Design the bearing housing across the root of a manipulator's arm. The arm is a steel hollow section, 200 mm wide, 100 mm high and 5 mm thick, which starts 23 mm past the pivot's axis. It hangs in a fork whose inner faces lie 160 mm to each side of the middle. On each side, from the fork inward, come a 10 mm spacer on the pin and a taper roller bearing 68 mm across and 19 mm wide; a shaft seal, 68 mm across and 7 mm wide, runs on the spacer. At rated load the two bearings together carry about 35 kN. The hall is dusty. Each machine has two, so 300 are made a year.

The housing is welded into the arm, so it is S355, turned from hollow bar 100 mm across. That is the arm's own height, so boss and tube finish level above and below. It is 316 mm long and stops 2 mm short of the fork on each side.

Each end has a seat of 67.98 mm, 27 mm deep: the bearing takes 19 mm, the seal 7 mm, and 1 mm is left between them. Between the seats the bore is 62 mm, which leaves a 3 mm shoulder behind each outer ring. The bearings stand as far apart as the fork allows, which best resists a load hung to one side.

Welding distorts the bore, so the seats are turned with stock and fine-bored once the arm is welded. The wall over them is 16 mm.

The model, in build123d:

```python
"""Root boss."""

from collections import namedtuple
from build123d import *

BEARING_GRIP = 0.02
Bearing = namedtuple("Bearing", "name bore od width cone cup grams")
PIVOT_BEARING = Bearing("32008", 40, 68, 19, 19, 14.5, 270)
ROOT_GAP = 160
BOSS_D = 100
BOSS_BORE = 62
BOSS_SHORT = 2
SPACER_L = 10


def turned(*corners, fillets=()):
    """Half the section of a round piece: corners (diameter, z), or (diameter, z, chamfer); fillets (diameter, z, radius)."""
    with BuildSketch(Plane.XZ) as sketch:
        Polygon(*[(c[0] / 2, c[1]) for c in corners], align=None)
        for d, z, size in (c for c in corners if len(c) > 2):
            chamfer(sketch.vertices().sort_by_distance((d / 2, z, 0))[0], size)
        for d, z, radius in fillets:
            fillet(sketch.vertices().sort_by_distance((d / 2, z, 0))[0], radius)
    return sketch.sketch


gap = ROOT_GAP

half, shoulder, seat = gap - BOSS_SHORT, gap - SPACER_L - PIVOT_BEARING.width, PIVOT_BEARING.od - BEARING_GRIP
with BuildPart() as arm_boss:
    revolve(turned((seat, -half, 1), (BOSS_D, -half, 2), (BOSS_D, half, 2), (seat, half, 1), (seat, shoulder), (BOSS_BORE, shoulder), (BOSS_BORE, -shoulder), (seat, -shoulder)))

result = arm_boss.part
```
